Above a stack of circuit boards, five arm leads in a bundle need a fixed point, so that neither the arm's twisting nor a pull reaches the plugs. Two standoffs with M3 threads in their tops stand 100 mm apart, and the bundle passes midway between them, at right angles to the line joining them. It is held by a rubber-lined clip, 12 mm wide, whose M4 screw sits 13 mm beside the bundle. The piece to design carries that clip. Expect a 50 N tug during service. The leads pass close over its edges. A single piece is needed a year, for dry indoor use.

The clip needs a stiff perch between two posts, and a flat bar is enough. I cut it by laser from 3 mm aluminium 5052-H32, 14 mm wide with round ends, with 3.4 mm holes on the 100 mm pitch. A 4.5 mm hole 13 mm off the middle brings the bundle itself to the centre.

The weakest section is at that hole. A 50 N tug puts 25 N on each post, and 25 x 63 = 1,575 N mm on a section of (14 − 4.5) x 3² / 6 = 14.3 mm³ makes 110 MPa. The sheet yields near 190, so 3 mm holds. At 2 mm it would be 250 MPa, and the bar would bend.

The 14 mm width gives the 12 mm clip a full seat. The bar is tumbled after cutting, as a laser's burr would wear the leads.

The model, in CadQuery:

```python
"""Clamp bar. Lies across the two standoffs, over the top board."""

import cadquery as cq

CLEAR = {3: 3.4, 4: 4.5, 5: 5.5, 6: 6.6}
BOARD_HOLES = [(x, y) for x in (-50, 50) for y in (-50, 50)]
P_CLIP_REACH = 13
CLAMP_BAR_W = 14
CLAMP_BAR_T = 3

span = BOARD_HOLES[1][1] - BOARD_HOLES[0][1]

result = (
    cq.Workplane("XY")
    .slot2D(span + CLAMP_BAR_W, CLAMP_BAR_W, 90)
    .extrude(CLAMP_BAR_T)
    .cut(
        cq.Workplane("XY")
        .pushPoints([(0, span / 2), (0, -span / 2)])
        .circle(CLEAR[3] / 2)
        .extrude(CLAMP_BAR_T)
    )
    .cut(
        cq.Workplane("XY")
        .center(0, -P_CLIP_REACH)
        .circle(CLEAR[4] / 2)
        .extrude(CLAMP_BAR_T)
    )
)
```
